Please design the joint pin for a pair of folding pliers. Two jaws, each with a half-lapped hub about 18 mm across, cross on it and turn through 37.5°. Together the hubs are 7.06 mm thick, with the lap plane in the middle, and their holes will be made to suit your pin.

When a hard wire is cut, the hubs pull across the pin in opposite directions with 2.2 kN. When the tool is folded, handle walls that are 7.66 mm apart pass partly over the pin's ends, so there is 0.3 mm free on each side. The joint must stay together for the life of the tool, in rain and salt spray. One per tool, 30,000 a year.

With only 0.3 mm beside each hub there is no room for a proud head, so both ends are flush: 7.4 mm wide, 90° cones, 7.06 mm overall. The joint is never opened, which makes a rivet enough; a screw would need a thread and a way to lock it.

The shank is 5.9 mm, for a 6 mm hole. At the lap plane it is in single shear: 2200 N / 27.3 mm² = 80 MPa, which is low even for soft stainless. What matters more is a broad bearing for the jaws.

It is cold headed from 304, which resists salt and is ductile enough for the second cone to be set in place. That tail is set in one jaw, and the other jaw turns under the made head.

The model, in OpenSCAD:

```openscad
// Jaw rivet.

$fn = 96;

OPENER_T = 1.9;
DRIVER_T = 2.66;
SHIM_T = 0.3;
CHANNEL = 2 * OPENER_T + DRIVER_T + 4 * SHIM_T;
JAW_T = CHANNEL - 2 * SHIM_T;
RIVET_PLAY = 0.1;
JAW_RIVET = [6, 7.4];  // hole, head

function shank(hole) = (hole - RIVET_PLAY) / 2;

function flush_head(r, head, z) = [[r, z - head / 2 + r], [head / 2, z], [0, z]];

JAW_RIVET_TOP = flush_head(shank(JAW_RIVET[0]), JAW_RIVET[1], JAW_T);

module rivet(hole, head, top) {
    face = [[0, 0], [head / 2, 0]];
    rotate_extrude()
        polygon(concat(face, [[shank(hole), head / 2 - shank(hole)]], top));
}

rivet(JAW_RIVET[0], JAW_RIVET[1], JAW_RIVET_TOP);
```
